Between a machine's tower and its push handle, two 19 mm tubes slope down at 20 degrees over an electrical box. A cover is wanted between them, to keep knocks and dropped tools off the box. In the tubes' plane, measured from the tower, their axes start 500 mm apart and close in at 16.7 degrees each, to 230 mm apart at the handle, 449 mm down the slope. Each tube has two welded tabs with 3.2 mm pilot holes for tapping screws, 160 and 367 mm along the tube and 28 mm inward of its axis; the tabs' upper faces lie 1.1 mm above the axes. It is outdoors and must come off for service. One per machine, 100 a year.

The bay tapers in one plane, so the cover can be a flat trapezium with no folds. It runs from 52 to 412 mm down the slope, clear of the tower's tube and the handle. Its sides follow the tubes about 4 mm away, so it drops in from above and rests on the four tabs.

Aluminium 0.91 mm thick makes it weigh under 0.3 kg, which four tapping screws hold easily. The usual 4.6 mm holes would leave the 4.2 mm screws only 0.2 mm each way, too little for welded tabs, which can easily stand 1 mm out of place. The holes are therefore 7 mm, which gives 1.4 mm each way, and 12 mm washers under the screws' heads cover them even when a screw stands against a hole's side. The upper edge has a wide notch 40 mm deep, and there are eight slots and four small square openings along the sides. All of this is laser cut at once. The rear corners are rounded to 25 mm, where people walk behind the handle. The edges are broken by 0.2 mm before powder coating.

The part in CadQuery (millimetres):

```python
"""Hood."""

import math
import cadquery as cq

Y = cq.Vector(0, 1, 0)


def tan(degrees):
    return math.tan(math.radians(degrees))


def xz(x, z):
    return cq.Vector(x, 0, z)


def at_height(a, b, z):
    """The point of the line a to b that is z high."""
    return a + (b - a) * ((z - a.z) / (b.z - a.z))


LIGHT = 0.91
EDGE_BREAK = 0.2  # of the large sheets' cut edges; 0 gives a sheet as it is cut, before brushing
TAB_SCREW_HOLE = 7  # for 4.2 tapping screws with 12 mm washers: takes up the scatter of the welded tabs
SIDE = 250  # middle of each side frame
FRONT_POST_X = -328
POST_TOP = 1147
TOWER_Z, TOWER_LEAN, TOWER_KINK_Z, JUNCTION_Z, TOWER_REAR = 1638, 10, 1185, 1330, 162
TOWER_FRONT = FRONT_POST_X + (TOWER_Z - TOWER_KINK_Z) * tan(TOWER_LEAN)
HOOP = [xz(FRONT_POST_X, POST_TOP), xz(FRONT_POST_X, TOWER_KINK_Z), xz(TOWER_FRONT, TOWER_Z), xz(TOWER_REAR, TOWER_Z),
        xz(TOWER_REAR + (TOWER_Z - JUNCTION_Z) * tan(TOWER_LEAN), JUNCTION_Z), xz(634, 1050), xz(553, 958)]
BAR_HALF = [cq.Vector(730, -372, 1153), cq.Vector(698, -140, 1185), cq.Vector(668, -90, 1108)]
HOOD_TUBE = at_height(HOOP[4], HOOP[5], 1300) - Y * SIDE, (BAR_HALF[1] + BAR_HALF[2]) * 0.5
HOOD_RUN = HOOD_TUBE[1] - HOOD_TUBE[0]
HOOD_SPLAY = math.degrees(math.atan2(HOOD_RUN.y, math.hypot(HOOD_RUN.x, HOOD_RUN.z)))
HOOD_TABS, HOOD_SCREW_IN = (160, 367), 28  # along the tube, and inward of its axis

splay = math.radians(HOOD_SPLAY)
HOOD_SCREWS = [
    (a * math.cos(splay) - HOOD_SCREW_IN * math.sin(splay),
     s * (SIDE - a * math.sin(splay) - HOOD_SCREW_IN * math.cos(splay)))
    for s in (-1, 1) for a in HOOD_TABS
]


def edge(a, inward=0):
    return SIDE - a * tan(HOOD_SPLAY) - 14 - inward


def openings(width, height, spots):
    """Cutters for rectangular openings with 1 mm corners."""
    return cq.Workplane("XY").pushPoints(spots).rect(width, height).extrude(LIGHT).edges("|Z").fillet(1)


half = [(92, 92), (52, 105), (52, edge(52)), (412, edge(412))]
part = (
    cq.Workplane("XY")
    .polyline(half + [(x, -y) for x, y in half[::-1]])
    .close()
    .extrude(LIGHT)
    .edges("|Z and (not >X)")
    .fillet(5)
    .edges("|Z and >X")
    .fillet(25)
)
part = part.cut(openings(12, 26, [(a, s * edge(a, 33)) for s in (-1, 1) for a in range(271, 360, 29)]))
part = part.cut(openings(9, 9, [(a, s * edge(a, 22)) for s in (-1, 1) for a in (113, 129)]))

# round holes, which screws, pins and buttons cover, stay square
if EDGE_BREAK:
    part = part.faces("|Z").edges().chamfer(EDGE_BREAK)
part = part.cut(cq.Workplane("XY").pushPoints(HOOD_SCREWS).circle(TAB_SCREW_HOLE / 2).extrude(LIGHT))

result = part
```
